Design the side plate that closes the thumb-facing flank of a prosthetic finger's first phalanx and carries one end of its middle joint. Positions are y, z in mm from the knuckle's axis; z runs along the finger, and the back of the hand is at +y.

- Lies on the flat flank of a printed core, 4.7 mm from the finger's mid-plane.
- The core has pegs, 3 mm across and 1.5 mm high, at (1.3, 20.5) and (-5.6, 29), and pilot holes for 1.7 mm screws with 3.2 mm heads at (-7.7, 20.2) and (1.7, 28.5).
- The joint's steel pin, 2.5 x 14 mm, is centred across the finger at (-3, 40). It must have no play in the plate.
- The pin loads the plate with up to 170 N, mostly along the finger, before an overload pin elsewhere shears.
- Metal posts beside the finger reach up to z = 15.
- Neighbouring fingers stand at 20 mm pitch: stay within 8.5 mm of the mid-plane.
- 75 a year.

The plate carries a joint pin, yet it has to drop onto printed pegs that scatter by some tenths. I let epoxy take up the difference. The peg holes are 3.4 mm for 3 mm pegs, and the pin's hole is 2.7 mm for a 2.5 mm pin. Once bonded, neither has play. The price is that plate and core can't be parted again.

It is printed in tough resin, inner face down, and is 3 mm thick, which ends 7.7 mm from the mid-plane. The pin's hole is blind and 2.35 mm deep, so a 0.65 mm skin hides the pin and keeps it in. The worst load bears on it with 170 N / (2.5 x 2.2 mm) = 31 MPa from a pin of 13.8 mm. The hole has only 0.05 mm to spare beyond the end of a pin of just 14 mm, while a stock 14 mm dowel (ISO 2338) may be up to 14.5 mm long: it would hold the plate off the core, or break the skin as the screws are drawn in. A hole deep enough for that would leave a skin of 0.45 mm at most, so I have each pin measured, and ground to 13.8 mm if it is longer, before it is bonded. That leaves 0.15 mm at each end; the shortest, of 13.5 mm, still bears with 170 N / (2.5 x 2.05 mm) = 33 MPa.

The outline is a 7.3 mm radius round the joint that runs down to z = 16.3, just clear of the posts. Screw heads are sunk 1.4 mm, and the outer edge is rounded by 1.8 mm, so nothing catches.

The part in CadQuery (millimetres):

```python
"""Inner cheek."""

import math
import cadquery as cq

LONG = 40
JOINT_Y = -3
CORE_W = 9.4
CHEEK_T = 3
CHEEK_START = 16.3
CHEEK_SINK = 1.4
FINGER_FRONT, FINGER_BACK = -10.6, 4.5
KNUCKLE_PIN = 2.5
JOINT_PIN_L = 14  # stock pins vary by 0.5; any over 13.8 is ground to that before it is bonded
PEG_D, PEG_L, PEG_GAP = 3, 1.5, 0.4  # two pegs of the core key each cheek; pegs and screws have the gap for the prints' scatter
GLUE_GAP = 0.2


def belt(workplane, circles):
    """The outline that a string takes round circles (x, y, radius), listed anticlockwise; a negative radius is a hollow."""
    touch = []
    for (x, y, r), (u, v, s) in zip(circles, circles[1:] + circles[:1]):
        angle = math.atan2(v - y, u - x) - math.acos((r - s) / math.hypot(u - x, v - y))
        out_x, out_y = math.cos(angle), math.sin(angle)
        touch.append(((x + r * out_x, y + r * out_y), (u + s * out_x, v + s * out_y)))
    outline = workplane.moveTo(*touch[0][0])
    for (_, b), (c, _), (x, y, r) in zip(touch, touch[1:] + touch[:1], circles[1:] + circles[:1]):
        outline = outline.lineTo(*b)
        if r:
            outline = outline.tangentArcPoint(c, relative=False)
    return outline.close()


def cheek_screws(span):
    return [(-7.7, 20.2), (1.7, span - 11.5)]


def cheek_pegs(span):
    return [(1.3, 20.5), (-5.6, span - 11)]


def make_outer_cheek(span=LONG):
    """A side plate. Epoxy fills the gaps round the core's pegs and the middle joint's pin, so that neither has play; a finger is changed as one unit."""
    inside = cq.Workplane("YZ", origin=(CORE_W / 2, 0, 0))
    outside = cq.Workplane("YZ", origin=(CORE_W / 2 + CHEEK_T, 0, 0))
    return (
        belt(inside, [(FINGER_BACK - 3, CHEEK_START + 3, 3), (JOINT_Y, span, FINGER_BACK - JOINT_Y - 0.2), (FINGER_FRONT + 4.3, CHEEK_START + 4, 4)])
        .extrude(CHEEK_T)
        .faces(">X").edges().fillet(1.8)
        .copyWorkplane(outside)
        .pushPoints(cheek_screws(span))
        .cboreHole(1.7 + PEG_GAP, 3.2 + PEG_GAP, CHEEK_SINK)
        .copyWorkplane(inside)
        .pushPoints([(JOINT_Y, span)])
        .circle((KNUCKLE_PIN + GLUE_GAP) / 2)
        .cutBlind((JOINT_PIN_L - CORE_W) / 2 + 0.05)
        .pushPoints(cheek_pegs(span))
        .circle((PEG_D + PEG_GAP) / 2)
        .cutBlind(PEG_L + 0.2)
    )


span = LONG

result = make_outer_cheek(span).mirror("YZ")
```
